Please close off the upper end of a long sheet-steel housing that holds mains wiring. Take the housing's end, its rear face and its centre line as datum. Inside, the housing is 52.6 mm wide. Its rear cover is 1.2 mm thick and its front sheet starts 60.8 mm from the rear face. All of these are powder coated. The housing's front corners have an inside radius of 1.8 mm. The cover has flanges of its own inside the housing's sides; they start 15 mm from the end.

M3 countersunk screws, 5 mm long, come in from outside, 9 mm from the end: one through each side, 20 mm from the rear face, and one through the cover on the centre line. There is no room for loose nuts, because the cover goes on last. An M4 earth stud has to stand inside, 16 mm off centre and 50 mm up. No finger may get in. We need 4,000 a year.

Three screws from three directions call for three flanges, so this is a folded tray: 1.2 mm DC01 steel, punched, bent and powder coated. Steel also takes the welded earth stud.

The plate is 51.9 mm over its side flanges, which leaves 0.35 mm a side for the coats and the bends. It stands on the cover's inner face and stops 0.35 mm short of the front sheet.

Each flange is 14 mm long and carries a drawn collar, tapped M3. Sheet and collar together give 2.3 mm of thread, 4.6 turns, where the bare sheet would give 2.4. No nut is needed.

The side flanges start 3 mm above the rear flange's outer face, so the bends never run into each other. The notches this leaves at the corners are about 3 mm square, far too small for a finger.

The model, in OpenSCAD:

```openscad
/*
Blind end plate. Its outer face lies at x = 0; two flanges lie on the channel's sides, one on the cover.
*/

$fn = 96;

WIDTH = 55;
DEPTH = 62;
SHEET = 1.2;
BEND_R = 1.8;
CORNER = SHEET + BEND_R;
FIT = 0.35;  // room for two coats and the scatter of the bends; the screws spring the channel's sides in
INNER = WIDTH - 2 * (SHEET + FIT);  // over the flanges of cover and end plates
END_FLANGE = 14;
END_SCREW_X = 9;
END_SCREW_Z = 20;
END_LOW = SHEET;
END_TOP = DEPTH - SHEET - FIT;
COLLAR = 1.1;
eps = 0.01;

low = END_LOW + CORNER;
flat = INNER - 2 * CORNER;

// Points of a quarter bend about a centre, from one angle to the other
function bend(centre, r, from, to) =
    let (steps = $fn / 4)
    [for (i = [0 : steps])
        let (a = from + (to - from) * i / steps)
        centre + r * [cos(a), sin(a)]];

// Drawn collars, tapped M3; each place is [origin, rotation] on the sheet's outer face, z outward
module with_collars(places) {
    difference() {
        union() {
            children();
            for (place = places)
                translate(place[0]) rotate(place[1])
                    translate([0, 0, -(SHEET + COLLAR)])
                        cylinder(h = COLLAR + SHEET / 2, d = 3 + SHEET);
        }
        for (place = places)
            translate(place[0]) rotate(place[1])
                translate([0, 0, -(SHEET + COLLAR) - eps])
                    cylinder(h = SHEET + COLLAR + 2 * eps, d = 3);
    }
}

function on_sides(places, width) =
    [for (p = places, s = [-1, 1]) [[p[0], s * width / 2, p[1]], [-90 * s, 0, 0]]];

module sides() {
    translate([0, 0, low])
        linear_extrude(END_TOP - BEND_R - low)
            polygon(concat(
                [[END_FLANGE, -INNER / 2]],
                bend([CORNER, -flat / 2], CORNER, 270, 180),
                bend([CORNER, flat / 2], CORNER, 180, 90),
                [[END_FLANGE, INNER / 2], [END_FLANGE, INNER / 2 - SHEET]],
                bend([CORNER, flat / 2], BEND_R, 90, 180),
                bend([CORNER, -flat / 2], BEND_R, 180, 270),
                [[END_FLANGE, -INNER / 2 + SHEET]]
            ));
}

module foot() {
    rotate([90, 0, 0])
        linear_extrude(flat, center = true)
            polygon(concat(
                [[END_FLANGE, END_LOW]],
                bend([CORNER, low], CORNER, 270, 180),
                [[0, END_TOP], [SHEET, END_TOP]],
                bend([CORNER, low], BEND_R, 180, 270),
                [[END_FLANGE, END_LOW + SHEET]]
            ));
}

module plate() {
    sides();
    foot();
}

with_collars(concat(
    on_sides([[END_SCREW_X, END_SCREW_Z]], INNER),
    [[[END_SCREW_X, 0, END_LOW], [180, 0, 0]]]
))
    plate();
```
